A C-shaped measuring frame is welded from 35 × 25 mm aluminium tube with 2 mm walls. Where a jaw leaves the upright, the corner needs stiffening.

- Datum: the point where the upright's back face and the jaw's outer face would cross, at 90 degrees. Both tubes are 35 mm deep from those faces, and their sides are flush. A third tube of the same section joins them at 45 degrees and cuts the corner off: its outer face meets each of those faces 87 mm from the datum, and its sides are flush too.
- The part lies flat on those sides. Its inner edge starts on the upright's back face, 219 mm from the datum, and ends on the jaw's outer face, 274 mm from it.
- Its ends may not stand past either face.
- Load: a hand pushes 200 N on the jaw's tip, up or down, which puts 58 N m on this side's corner.
- The frame hangs on a robot, so grams count.
- 160 a year.

Flat bar is enough. It lies on the tubes' flush sides and is welded along its edges, so nothing has to be fitted between them. I take 6063-T6, the usual partner for welded tube, 25 wide and 5 thick.

The two given points set its slope at atan(219 / 274) = 38.6 degrees to the jaw. Each end is sawn flush with the outer face that it reaches, at 38.6 and 51.4 degrees from square. The centre line is then 325 mm long, and the piece weighs about 110 g. It needs two saw cuts and no holes.

If the brace took the whole 58 N m, the corner tube would give way like a hinge, at worst where it joins the upright. The brace's lever about that joint is 74 mm, so it carries 58 / 0.074 = 780 N. That is 6.3 MPa. A thin strut buckles first: with 224 mm free between the tubes and hinged ends, it holds π² × 69,000 × 260 / 224² = 3.5 kN, 4.5 times the load.

The model, in build123d:

```python
"""Brace, drawn along x toward the jaw. The origin is the middle of its end on the upright (the spine), 203 mm from the datum, and +y is the side toward the datum.
The frame's sizes count from the robot's wrist, from which the datum lies at x = 133, z = 304."""

import math
from build123d import *

LEAD_IN = 0.5
PITCH = {2.5: 0.45, 3: 0.5, 4: 0.7, 5: 0.8, 6: 1, 8: 1.25, 10: 1.5, 12: 1.75}
TUBE, TUBE_WALL = (35, 25), 2
FRAME_BACK, FRAME_HALF_WIDTH, FRAME_HALF_HEIGHT, FRAME_CORNER, FRAME_TIP = 133, 135, 304, 87, 752
FRAME_KNEE = FRAME_TIP - FRAME_HALF_WIDTH
BRACE, BRACE_FOOT, BRACE_HEAD = (25, 5), 85, 407  # section; its front edge runs from that z on the spine to that x on the jaw
CROSS_BAR = (15, 10)
PEG = 14
PEG_HIGH = 23


def rod(d, z0, z1, at=(0, 0), on=Plane.XY):
    return Solid.make_cylinder(d / 2, z1 - z0, Plane(on.from_local_coords((*at, z0)), x_dir=on.x_dir, z_dir=on.z_dir))


def block(x0, x1, y0, y1, z0, z1, on=Plane.XY):
    return Solid.make_box(x1 - x0, y1 - y0, z1 - z0, Plane(on.from_local_coords((x0, y0, z0)), x_dir=on.x_dir, z_dir=on.z_dir))


def spun(points, on=Plane.XY):
    return Solid.revolve(Face(Wire.make_polygon([on.from_local_coords((r, 0, z)) for r, z in points])), 360, Axis(on.origin, on.z_dir))


def prism(wire, way):
    return Solid.extrude(Face(wire), Vector(way))


def pilot_depth(cut):
    """How deep the drill goes before the tap or the reamer."""
    return cut.deep + (3 * PITCH[cut.d] if cut.kind == "tap" else 1)


def pilot_size(cut):
    return round((cut.d - ((cut.pitch or PITCH[cut.d]) if cut.kind == "tap" else 0.2)) * 20) / 20


def slot(cut):
    (x0, y), (x1, _), r = *cut.at, cut.d / 2
    a, b, c, d, e, f = (cut.face.from_local_coords((*p, 0)) for p in ((x0, y - r), (x1, y - r), (x1 + r, y), (x1, y + r), (x0, y + r), (x0 - r, y)))
    return Wire([Edge.make_line(a, b), Edge.make_three_point_arc(b, c, d), Edge.make_line(d, e), Edge.make_three_point_arc(e, f, a)])


def machine(cuts):
    """Takes these cuts from the piece that is being built."""
    for cut in cuts:
        if cut.kind == "face":
            (x0, y0), (x1, y1) = cut.at
            tools = [block(x0, x1, y0, y1, -cut.deep, cut.over + 1, cut.face)]
        elif cut.kind == "slot":
            tools = [prism(slot(cut).moved(Pos(cut.face.z_dir * cut.over)), cut.face.z_dir * (-cut.deep - cut.over))]
        elif cut.kind == "spigot":
            tools = [rod(cut.d, -cut.deep, cut.over, p, cut.face).cut(rod(cut.core, -cut.deep, cut.over, p, cut.face)) for p in cut.at]
        elif cut.kind == "dot":
            tools = [spun([(0, -cut.deep), (cut.d / 2, 0.3 * cut.d - cut.deep), (cut.d / 2, cut.over), (0, cut.over)], cut.face)]
        else:
            tools = [rod(cut.d, -cut.deep, cut.over, p, cut.face) for p in cut.at]
        add(tools, mode=Mode.SUBTRACT, clean=False)
        if cut.kind in ("tap", "ream") and not cut.through:
            add([rod(pilot_size(cut), -pilot_depth(cut), -cut.deep, p, cut.face) for p in cut.at], mode=Mode.SUBTRACT, clean=False)
        if cut.kind == "seat" and cut.through:
            lip = [(0, -LEAD_IN), (cut.d / 2, -LEAD_IN), (cut.d / 2 + LEAD_IN, 0), (0, 0)]
            add([spun(lip, Plane(cut.face.from_local_coords((*p, 0)), x_dir=cut.face.x_dir, z_dir=cut.face.z_dir)) for p in cut.at], mode=Mode.SUBTRACT, clean=False)


MITRE = 22.5


def mitred(width, height, length, start, end, wall=0):
    """Bar or tube along x, width across y, sawn at both ends (mitre, bevel); the cuts pass through the middle at 0 and at length."""
    with BuildPart() as piece:
        with BuildSketch(Plane.YZ.offset(-60)):
            Rectangle(width, height)
            if wall:
                Rectangle(width - 2 * wall, height - 2 * wall, mode=Mode.SUBTRACT)
        extrude(amount=length + 120)
        for x, (mitre, bevel), keep in ((0, start, Keep.TOP), (length, end, Keep.BOTTOM)):
            split(bisect_by=Plane((x, 0, 0), z_dir=(1, -math.tan(math.radians(mitre)), -math.tan(math.radians(bevel)))), keep=keep)
    return piece.part


SPINE_X, JAW_Z, RAIL_Y = FRAME_BACK + TUBE[0] / 2, FRAME_HALF_HEIGHT - TUBE[0] / 2, FRAME_HALF_WIDTH - TUBE[1] / 2
SPINE_HALF = FRAME_HALF_HEIGHT - FRAME_CORNER - TUBE[0] / 2 * math.tan(math.radians(MITRE))
RAIL_X, KNEE_X = SPINE_X + JAW_Z - SPINE_HALF, FRAME_KNEE - TUBE[1] / 2 * math.tan(math.radians(MITRE))
SAWN = {"Spine": (*TUBE[::-1], 2 * SPINE_HALF, (0, -MITRE), (0, MITRE), TUBE_WALL),
        "Corner": (*TUBE[::-1], (JAW_Z - SPINE_HALF) * math.sqrt(2), (0, -MITRE), (0, MITRE), TUBE_WALL),
        "Left rail": (*TUBE[::-1], KNEE_X - RAIL_X, (0, -MITRE), (MITRE, 0), TUBE_WALL),
        "Right rail": (*TUBE[::-1], KNEE_X - RAIL_X, (0, -MITRE), (-MITRE, 0), TUBE_WALL),
        "Nose": (*TUBE[::-1], RAIL_Y * math.sqrt(2), (-MITRE, 0), (45, 0), TUBE_WALL),
        "Peg": (PEG, PEG, PEG_HIGH, (0, 0), (0, 0)), "Cross bar": (*CROSS_BAR, 2 * FRAME_HALF_WIDTH, (0, 0), (0, 0))}
SAWN["Opposite corner"] = SAWN["Corner"]
BRACE_ANGLE = math.degrees(math.atan2(FRAME_HALF_HEIGHT - BRACE_FOOT, BRACE_HEAD - FRAME_BACK))
BRACE_START = BRACE_FOOT + BRACE[0] / 2 / math.cos(math.radians(BRACE_ANGLE))
SAWN["Brace"] = (*BRACE, (FRAME_HALF_HEIGHT - BRACE_START) / math.sin(math.radians(BRACE_ANGLE)), (BRACE_ANGLE, 0), (BRACE_ANGLE - 90, 0))
name = "Brace"
cuts = ()

with BuildPart() as piece:
    add(mitred(*SAWN[name]))
    machine(cuts)

result = piece.part
```
